A lifting door is guided closely along one edge. Along the other edge it needs guides that keep it from swinging in or out but put up with posts that stand up to 1 mm too near or too far apart. Two guides per door, two doors, one machine a year: four pieces.

The guide runs in the post's slot. Measured inward from the post's face, the slot is 10 mm wide to 4 mm deep, 20 mm wide to 8 mm, then narrows to 11 mm at 12.5 mm. The door's 3 mm cover strip passes 2 mm outside the face, with a 5.5 mm hole over the slot's middle.

Ropes carry the door, so the guide sees only pushes by hand. Travel is 840 mm, dry, many times a shift. At the top, the upper guide meets a rubber cone of 10 mm diameter inside the slot.

Dry running on anodised profile calls for acetal. Four short pieces are milled from a block; an extruded or moulded section would need a tool.

The section is an H that hooks behind the slot's lips. Its neck is 7.6 mm wide in the 10 mm mouth, so it floats 1.2 mm to each side and covers the 1 mm error in the posts. The head is 17 mm wide in the 20 mm chamber, which leaves 1.5 mm, so the neck always touches first.

Inward and outward it is much closer: 0.2 mm at the face and 0.3 mm behind the lips. That keeps the door from rattling.

A rib runs on to 12 mm depth. It gives the M5 screw 14 mm of length and offers the rubber cone a face to meet. The back stands 2 mm out of the post, where the cover strip lies on it. A length of 50 mm keeps it from tilting in the slot.

The part in FreeCAD (millimetres):

```python
"""Floating slider. Takes up the error in the posts' spacing.

z = 0 is the post's face; Z points out of the slot, toward the cover strip, and Y runs along the post.
"""

import FreeCAD as App
import Part
from FreeCAD import Vector

SLOT10_GAP = 10  # the mouth's width
# lip, knee and depth, measured inward from the post's face
SLOT10_LIP = 4
SLOT10_KNEE = 8
SLOT10_DEPTH = 12.5
LEAF_Y = 13
STILE = 30
SLIDER_L = 50
SLIDER_FLOAT = 1.2

play = SLIDER_FLOAT
holes = (0,)

back, neck, hook, foot = STILE / 2 - LEAF_Y, SLOT10_GAP / 2 - play, -SLOT10_LIP - 0.3, 0.2 - SLOT10_KNEE
rib = 0.5 - SLOT10_DEPTH
half = [(8.5, back), (8.5, 0.2), (neck, 0.2), (neck, hook), (8.5, hook), (8.5, foot), (neck, foot), (neck, rib)]
outline = half + [(-x, z) for x, z in half[::-1]]

points = [Vector(x, -SLIDER_L / 2, z) for x, z in outline]
profile = Part.Face(Part.makePolygon(points + points[:1]))
part = profile.extrude(Vector(0, SLIDER_L, 0))
for y in holes:
    part = part.cut(Part.makeCylinder(5 / 2, back - rib, Vector(0, y, rib)))

result = part
Part.show(result)
```
